The rear of a mower deck hangs on two lift levers, and each needs an anchorage on the deck's 4 mm top sheet. The pin's axis is 68 mm above the sheet and runs across the machine. A cross rib lies under the sheet, directly below the pin.

The pin is a hardened sleeve, 12 mm outside, clamped against your inner face by an M8 bolt and a lock nut. The middle of the lever lies 5.75 mm inboard of that face. A jammed lift can pull upward with 3.3 kN. The lever swings 20 degrees either way beside your piece. We use 800 a year, outdoors among wet grass.

A flat plate, upright and fore and aft, takes the pull in its own plane and gives the sleeve a flat seat. I use 5 mm S355, laser-cut and welded to the deck across the rib.

The load is offset, so it bends the plate too. From the lever's middle to the plate's is 5.75 + 2.5 = 8.25 mm, which makes 27 N m. This moment is the same all the way down, so it is worst just under the sleeve, where the plate is about 32 mm wide: 27,000 / (32 × 25 / 6) = 203 MPa, plus 21 MPa of direct pull, against a yield of 355. The foot widens to 60 mm, which brings the bending at the weld down to 109 MPa.

Above a short curve at the foot, the sides run straight to the eye's 14 mm radius. The hole is 8.2 mm, close to the bolt, so that the sleeve sits where the levers expect it. The seats of sleeve and nut stay free of paint, or the clamp would loosen.

The part in build123d (millimetres):

```python
"""Rear lug."""

from functools import cache
from math import acos, atan2, cos, degrees, hypot, radians, sin
from build123d import *

DECK_TOP = 227
PIVOTS = ((-312, 270), (170, 250))
ARM = 132
LIFT_SWING = 20
LINK_T = 5
CUT_AWAY = Mode.SUBTRACT


def polar(r, angle, about=(0, 0)):
    return about[0] + r * cos(radians(angle)), about[1] + r * sin(radians(angle))


ARM_TIPS = [polar(ARM, LIFT_SWING, p) for p in PIVOTS]


def link(a, ra, b, rb):
    """Two circles and the tangents between them."""
    way, spread = degrees(atan2(b[1] - a[1], b[0] - a[0])), degrees(acos((ra - rb) / hypot(b[0] - a[0], b[1] - a[1])))
    ends = [(polar(ra, way + spread, a), polar(ra, way + 180, a), polar(ra, way - spread, a)), (polar(rb, way - spread, b), polar(rb, way, b), polar(rb, way + spread, b))]
    return Face(Wire([Edge.make_three_point_arc(*ends[0]), Edge.make_line(ends[0][2], ends[1][0]), Edge.make_three_point_arc(*ends[1]), Edge.make_line(ends[1][2], ends[0][0])]))


def holes(d, places):
    """Round holes in the open sketch."""
    with Locations(*places):
        Circle(d / 2, mode=CUT_AWAY)


def deck_lug(height):
    with BuildPart() as lug:
        with BuildSketch(Plane.XZ):
            add(link((0, 0), 30, (0, height), 14))
            split(bisect_by=Plane.XZ, keep=Keep.BOTTOM)
            holes(8.2, [(0, height)])
        extrude(amount=LINK_T / 2, both=True)
    return lug.part


@cache
def make_rear_lug():
    return deck_lug(ARM_TIPS[1][1] - DECK_TOP)


result = make_rear_lug()
```
